Join an alumina insulator to the steel skirt below it, gas-tight for 60,000 load swings, in a power thyristor that stands in damp cabinets at -40 to 40 °C and is made 20,000 times a year. Taking the insulator's flat underside as datum, the insulator is 35.5 mm across with a spigot 31.4 mm across and 0.5 mm long that needs centring, while the skirt, 36.5 mm outside with a 0.5 mm wall, ends 1.7 mm below. The part may not rise above the datum, where it would shorten the insulator's surface path, nor exceed 40.5 mm across, so that a spanner passes; the nitrogen inside is sealed in at 20 °C and 0.1 MPa and may reach 125 °C.

Steel and alumina shrink differently after brazing. From 780 °C the skirt's diameter shrinks about 0.15 mm more than the ceramic's (36.5 mm x 760 K x 5.5 millionths). The joint therefore needs a thin, flexible link.

I choose 0.35 mm Kovar, which is close to alumina in expansion. In 0.5 mm sheet the link would be 2.9 times as stiff in bending.

- **Flange:** brazed under the ceramic. Its 31.7 mm hole centres the spigot within 0.15 mm.
- **Wall:** 36.7 mm inside, which leaves 0.1 mm all round for braze. It is 2.8 mm high and laps the skirt by only 1.1 mm. About 2 mm of wall and bend stay free to flex.
- **Bend:** 0.7 mm inside radius, twice the sheet, so it can be drawn.

Warm nitrogen adds at most 0.036 MPa x 1,046 mm² = 38 N, or 0.33 N/mm round the rim. Over the 0.8 mm from ceramic to wall, that bends the sheet with 6 x 0.33 x 0.8 / 0.35² = 13 MPa.

The cuff is blanked, drawn once and pierced. A jig sets its height for brazing, and nickel plating afterwards protects it from damp.

The model, in build123d:

```python
"""Seal cuff. Z = 0 is its lower edge; the insulator's flat underside lies at z = 2.8. Only its edge laps the skirt, at the height that the brazing jig sets; 2 mm of free wall and bend keep the steel's shrinkage off the ceramic."""

from build123d import *

PLAY, WIDE_PLAY = 0.2, 0.3  # on the diameter; wide for fired ceramic
SKIRT_D = 36.5
CUFF_T = 0.35
CUFF_H = 2.8
CUFF_R = 0.7
SPIGOT_D = 31.4
CUFF_HOLE = SPIGOT_D + WIDE_PLAY
CUFF_MID = (SKIRT_D + PLAY + CUFF_T) / 2
CUFF_LINE = [(CUFF_HOLE / 2, CUFF_H - CUFF_T / 2), (CUFF_MID, CUFF_H - CUFF_T / 2), (CUFF_MID, 0)]
CUFF_RADIUS = CUFF_R + CUFF_T / 2
corners = CUFF_LINE
thickness = CUFF_T
radius = CUFF_RADIUS

with BuildPart() as shell:
    with BuildSketch(Plane.XZ):
        with BuildLine():
            FilletPolyline(*corners, radius=radius)
        trace(line_width=thickness)
    revolve(axis=Axis.Z)

result = shell.part
```
